Design the folding handle of a freezer drawer, which a gloved finger swings out by 90 degrees to draw it. It turns in two loops on the drawer's front, each 10 mm wide with a 3.6 mm bore, centred 45.5 mm to either side of the middle; their common axis is 1.8 mm off the front and 33 mm above the drawer's underside. Between them sits a label holder, 72 x 36 mm, centred on the axis and standing 2.5 mm out. The finger needs 18 mm of depth, the handle must fall back by its own weight, and it must take 100 N at its middle at -86 °C. We need 3,000 a year.

A wire bail with inturned ends makes its own pivots, and it can hang round the label holder without covering the card. The bore admits a 3 mm wire with 0.3 mm of clearance all round.

At 100 N each loop takes 50 N, and the moment at the middle is 50 x 45.5 = 2,275 N·mm. Divided by the wire's 2.65 mm³, that is 860 MPa. Annealed stainless would bend, so the wire is 302 or 304 hard-drawn to spring temper, listed under the nearest grade, 301, and its bends keep an inside radius of 1.5 diameters.

The bail is 113 mm wide and 23 mm deep on its centre line. It hangs 3.5 mm below the label holder, and swung out it leaves about 21 mm for the finger. The ends are 20 mm long, measured from the legs' centre lines, and stop 0.5 mm from the label holder. A sideways shift ends there, before a bend wedges in its loop. The tips are chamfered.

The model, in FreeCAD:

```python
"""Pull. Wire bail; its inturned ends are its pivots, and it folds down by its weight.

Drawn hanging. The origin is on the pivot axis, midway between the loops; Y points up and Z out from the drawer's front.
"""

import math

import FreeCAD as App
import Part
from FreeCAD import Vector

WIRE = 3
LABEL_W = 72
PULL_W, PULL_DROP = 113, 23  # along the wire's centre line
PULL_R = 2 * WIRE  # hard wire needs an inside radius of 1.5 d
PULL_END = (PULL_W - LABEL_W) / 2 - 0.5  # meets the label holder before a bend wedges in its loop
PULL_CHAMFER = 0.3

x = PULL_W / 2
r = PULL_R
k = r * (1 - math.cos(math.radians(45)))  # from a corner to the middle of its bend, in x and in y

path = Part.Wire([
    Part.makeLine(Vector(x - PULL_END, 0, 0), Vector(x - r, 0, 0)),
    Part.Arc(Vector(x - r, 0, 0), Vector(x - k, -k, 0), Vector(x, -r, 0)).toShape(),
    Part.makeLine(Vector(x, -r, 0), Vector(x, r - PULL_DROP, 0)),
    Part.Arc(Vector(x, r - PULL_DROP, 0), Vector(x - k, k - PULL_DROP, 0),
             Vector(x - r, -PULL_DROP, 0)).toShape(),
    Part.makeLine(Vector(x - r, -PULL_DROP, 0), Vector(r - x, -PULL_DROP, 0)),
    Part.Arc(Vector(r - x, -PULL_DROP, 0), Vector(k - x, k - PULL_DROP, 0),
             Vector(-x, r - PULL_DROP, 0)).toShape(),
    Part.makeLine(Vector(-x, r - PULL_DROP, 0), Vector(-x, -r, 0)),
    Part.Arc(Vector(-x, -r, 0), Vector(k - x, -k, 0), Vector(r - x, 0, 0)).toShape(),
    Part.makeLine(Vector(r - x, 0, 0), Vector(PULL_END - x, 0, 0)),
])
profile = Part.Wire([Part.makeCircle(WIRE / 2, Vector(x - PULL_END, 0, 0), Vector(1, 0, 0))])
pull = path.makePipeShell([profile], True, False)

ends = [e for f in pull.Faces if isinstance(f.Surface, Part.Plane) for e in f.Edges]
pull = pull.makeChamfer(PULL_CHAMFER, ends)

result = pull
Part.show(result)
```
